A plug-in tap-off box hangs on busbar trunking by a hook that lets go if the box rises 15 mm, and this pin, 120 mm from the hook, must stop the cable end from being lifted that far. It stands out of the box's 1.5 mm steel back wall at a 16.3 mm hole, centred 13.7 mm below the lower edge of the trunking's rail; the rail is 3 mm thick, its front lies 8 mm from the wall when the box is home, and the pin has to slip under it as the box swings in about the hook. Allow for a 200 N lift by hand at the box's end, which levers up to about 270 N onto the pin, and keep the box at IP55; we need 2,000 a year, one per box.

The pin only has to fill the space under the rail, so I turn it from 25.4 mm bar. Its radius of 12.7 mm leaves 1 mm under the rail, and the hook keeps over 13 of its 15 mm of hold.

The full diameter runs to 12 mm from the wall, just past the rail's back face at 11 mm. From there a 5 mm cone narrows the tip to 20.4 mm, so the pin still finds its way under if the box arrives up to 3.5 mm too high.

A 16 mm spigot, threaded M16 x 1.5, passes through the wall to a thin nut inside. The head stops 1.5 mm short of the wall, which is the room for a bonded seal, and that keeps the hole at IP55.

Bending is slight: 270 N x 9.5 mm over a thread root of 279 mm³ gives 9 N/mm². Free-cutting steel is therefore strong enough and quick to turn. It is zinc plated.

CAD program (OpenSCAD, mm):

```openscad
// Heel pin. Passes under the lower rail as the box swings home, so that the hook cannot lift off.

$fn = 96;

BUSH_D = 25.4;
SPIGOT_D = 16;
SPIGOT_L = 5.5;
SPIGOT_SEAL = 1.5;
HEEL_L = 17;
HEEL_NOSE = [[BUSH_D - 5, HEEL_L], [BUSH_D, HEEL_L - 5]];

// [diameter, z]
outline = [
    [0, HEEL_L],
    each HEEL_NOSE,
    [BUSH_D, SPIGOT_SEAL],
    [SPIGOT_D, SPIGOT_SEAL],
    [SPIGOT_D, 0.8 - SPIGOT_L],
    [SPIGOT_D - 1.6, -SPIGOT_L],
    [0, -SPIGOT_L]
];

rotate_extrude()
    polygon([for (p = outline) [p[0] / 2, p[1]]]);
```
